A lift's shafts run in two upright cheeks. Under load the shaft ends bend down outside the cheeks and tip them apart. Two stays must hold the cheeks parallel.

- The cheeks' inner faces are 120 mm apart.
- At each end, the stay meets a hole for an M6 countersunk screw, put in from outside through 25 mm of cheek; the screw reaches 10 mm past the inner face.
- The cheeks are countersunk on both faces, so the inner face has a cone 13.5 mm across at the hole.
- The lifting frame comes down to 23 mm above the stay's axis.
- Pull: 150 N over both stays in normal work, 450 N if the drive jams.
- Dry, indoors.

Quantity: 600 a year.

The pull is small, so the seat decides the diameter. The countersink removes everything inside 13.5 mm, and a stay of about that size would drop into the cone. At 20 mm, with 0.5 mm chamfers, a ring from 13.5 to 19 mm remains: π/4 × (19² − 13.5²) = 140 mm² at each end. That ring holds the cheek square when the screw is tight. The radius of 10 mm stays well clear of the frame above.

Bright 6061 bar already has the right outside, so the stay is only faced to length and tapped. The 120 mm length is the one size that matters, because it sets the distance between the cheeks.

Each end has 13 mm of full M6 thread. The screw enters by 10 mm, so it clamps before it reaches the end of the thread.

CAD program (FreeCAD, mm):

```python
"""Cheek stay."""

import math
import FreeCAD as App
import Part
from FreeCAD import Vector

LEAD_IN = 0.5
CHEEK_X = 60
STAY_D = 20
STAY_THREAD = 13
PITCH = {3: 0.5, 4: 0.7, 5: 0.8, 6: 1, 8: 1.25}


def drill_depth(d, thread):
    return thread + 3 * PITCH[d]


def tapped(d, thread):
    """A blind tapped hole from the origin along -z, with its core hole."""
    core, depth = (d - PITCH[d]) / 2, drill_depth(d, thread)
    down = Vector(0, 0, -1)
    hole = Part.makeCylinder(d / 2, thread, Vector(0, 0, 0), down)
    drill = Part.makeCylinder(core, depth - thread, Vector(0, 0, -thread), down)
    tip = Part.makeCone(core, 0, core * math.tan(math.radians(20)), Vector(0, 0, -depth), down)
    return hole.multiFuse([drill, tip]).removeSplitter()


part = Part.makeCylinder(STAY_D / 2, 2 * CHEEK_X, Vector(0, 0, -CHEEK_X))
part = part.makeChamfer(LEAD_IN, [e for e in part.Edges if isinstance(e.Curve, Part.Circle)])

hole = tapped(6, STAY_THREAD).translated(Vector(0, 0, CHEEK_X))
part = part.cut(hole)
part = part.cut(hole.rotated(Vector(0, 0, 0), Vector(1, 0, 0), 180))

result = part
Part.show(result)
```
